The counterweights of a camera crane sit on a 38.1 mm steel cross bar at the boom's tail. A stay from the mast helps to hold the bar up, and it needs a link at each side: 8 a year.

The link goes on the bar between two weight discs of 380 mm diameter, which are clamped hard against it. Its other end enters a fork with an 8.2 mm slot and an M10 bolt, 240 mm from the bar's centre. Past that bolt the slot has 26 mm of room. If the stay carried all the weights, each link would pull with 3.5 kN, and the load shakes with the road. Fitters slide the link on and off the bar whenever the crane is rigged. It is out in all weathers.

It is a flat link in tension. The slot sets the thickness: 7.94 mm stock plate leaves 0.3 mm of play. Flat faces matter too, since the discs clamp against them.

The outline is a belt round two circles, 36 mm in radius at the bar and 18 at the bolt. The small end stays inside the fork's 26 mm. Beside the 10.2 mm bolt hole there are (36 - 10.2) x 7.94 = 205 mm² left, so 3.5 kN gives 17 MPa. Beside the bar it is 13.

The bolt presses harder, at 3,500 / (10 x 7.94) = 44 MPa, and it hammers as the car drives. That is why I take 7075-T6 and not a softer plate. Steel would do as well, but it would need paint, which the discs would scrape off.

The bar's hole is 38.4 mm, loose enough to slide on by hand. The outline and the bar's hole are cut by waterjet: a laser would leave fine cracks in the edges of 7075, and a load that shakes can make them grow. The bolt's hole has only 0.2 mm of play, so it is drilled. Then the edges are broken and the link is anodised.

CAD program (CadQuery, mm):

```python
"""Stay strap."""

import math
import cadquery as cq

T8 = 7.94
PIN_PLAY = 0.2  # of a bolt that serves as a pin
FORK_TIP = 18
BAR_D = 38.1
STRAP_L = 240
HEAD_R = 36

# The outline that a belt takes round the two ends
a = math.acos((HEAD_R - FORK_TIP) / STRAP_L)
head_x, head_y = HEAD_R * math.cos(a), HEAD_R * math.sin(a)
tip_x, tip_y = STRAP_L + FORK_TIP * math.cos(a), FORK_TIP * math.sin(a)

strap = (
    cq.Workplane("XY")
    .moveTo(head_x, -head_y)
    .lineTo(tip_x, -tip_y)
    .threePointArc((STRAP_L + FORK_TIP, 0), (tip_x, tip_y))
    .lineTo(head_x, head_y)
    .threePointArc((-HEAD_R, 0), (head_x, -head_y))
    .close()
    .extrude(T8)
    .faces(">Z")
    .workplane(origin=(0, 0, T8))
    .pushPoints([(0, 0)])
    .hole(BAR_D + 2 * 0.15)
    .pushPoints([(STRAP_L, 0)])
    .hole(10 + PIN_PLAY)
)

result = strap
```
